Two of these, with facing sides 18 mm apart, make one free-running wheel inside the track of a 2.5 kg indoor robot. From the wheel's axis: a flanged ball bearing (8 mm outside, 3 mm wide, flange 9.2 × 0.6 mm) sits in the middle with its flange on the outer side, an 18 mm tube between the two inner rings is 0.8 mm longer than the bare wheel needs, so that the axle's nut never loads the balls, and three M3 threaded spacers stand between the pair on a radius of 7.5 mm, held by screws from outside; the axis runs 21 mm above the floor, and the track between rim and floor is 5 mm thick. One wheel may carry 12 N when the robot crosses a cable cover, the bearings must go in without a press, and 32,000 pieces are needed a year.

At 32,000 a year a flat round piece belongs in a press tool, so it is blanked from 2 mm 5052 sheet. The diameter follows from the axle's height: 2 × (21 − 5) = 32 mm.

The bearing's seat is the one size that matters, and a blanked hole is too rough for it. It is reamed to 8.02 mm, so the bearing slips in by hand and retaining compound holds it. In the wheel's outboard disc the flange seats; in the inboard one the tube keeps it off the sheet by what powder and scatter leave of the 0.8 mm, so the compound may cure only once the axle is tight. A 0.3 mm countersink on the flange's side leads it in. The seat is masked when the disc is powder-coated.

Three 3.2 mm holes fit the M3 screws closely and keep the two discs in line. Between each hole and the seat 1.9 mm of metal is left, about the sheet's thickness, which blanks cleanly. The load of 12 N, shared by two discs, is no concern for the sheet.

CAD program (CadQuery, mm):

```python
"""Wheel disc."""

import cadquery as cq

SHEET = 2
CLOSE_HOLE = 3.2
LEAD_IN = 0.3
WHEEL_D = 32
WHEEL_BOLT_R = 7.5
BEARING_D = 8
BEARING_SEAT = BEARING_D + 0.02  # a bearing slips in by hand; retaining compound holds it, and cures once the axle is tight


def disc(d, bolt_r):
    return (
        cq.Workplane("XY")
        .circle(d / 2)
        .polarArray(bolt_r, 0, 360, 3)
        .circle(CLOSE_HOLE / 2)
        .extrude(SHEET)
        .faces(">Z")
        .workplane(origin=(0, 0, SHEET))
        .cskHole(BEARING_SEAT, BEARING_SEAT + 2 * LEAD_IN, 90)  # seat of an MF84 bearing
    )


def make_wheel_disc():
    return disc(WHEEL_D, WHEEL_BOLT_R)


result = make_wheel_disc()
```
